A drone's folding propeller has two blades, each turning on a pin that stands in a hub. The pins need support above the blades as well; this part gives it.

- Pins: 6 mm shoulders, 72 mm apart, with 10 mm heads that bear on this part from above.
- Each shoulder is 20 mm long. A steel sleeve, 9.95 mm outside, 6.1 mm inside and 11.3 mm long, stands between this part and the hub. The shoulder must still enter the hub by 4 mm or more.
- Each pin is tightened to 5 N m on its M5 thread.
- At 4,150 rpm each blade pulls outward with 2.7 kN; half of that comes here.
- It spins with the rotor, so it must be symmetrical and light.
- Outdoors, in spray. 4 per aircraft, 8,000 a year.

The two blades pull in opposite directions, so this is a tie between two pins. A flat strip with round ends does it: 17 mm wide, 4 mm thick, 89 mm long.

The pins' length limits the thickness: 20 − 11.3 − 4 leaves 4.7 mm in the hub. At the pin holes the strip has (17 − 6.1) × 4 = 44 mm². Half a blade's pull, 1.35 kN, gives 31 MPa there, and about the same beside the 14 × 6 mm slot in the middle. 6061 yields at 276 MPa.

Tightening loads it more. 5 N m pulls about 5 kN, which presses the strip on the sleeve's 48 mm² with 103 MPa, and the aluminium bears that too.

Laser cutting gives the outline without a tool. The holes are then reamed to 6.1 mm in a jig, because they set the pins' spacing and so the balance. Tumbling rounds the edges, and anodising keeps the spray off.

The part in CadQuery (millimetres):

```python
"""Hub bridge. Ties the two pins together, and takes half of the blades' 2.7 kN pull."""

import cadquery as cq

BLADE_PIVOT = 36
BRIDGE_W = 17
BRIDGE_T = 4
BRIDGE_BORE = 6.1
bore = BRIDGE_BORE

bridge = (
    cq.Workplane("XY")
    .slot2D(2 * BLADE_PIVOT + BRIDGE_W, BRIDGE_W)
    .slot2D(14, 6)
    .pushPoints([(BLADE_PIVOT, 0), (-BLADE_PIVOT, 0)])
    .circle(bore / 2)
    .extrude(BRIDGE_T)
)

result = bridge
```
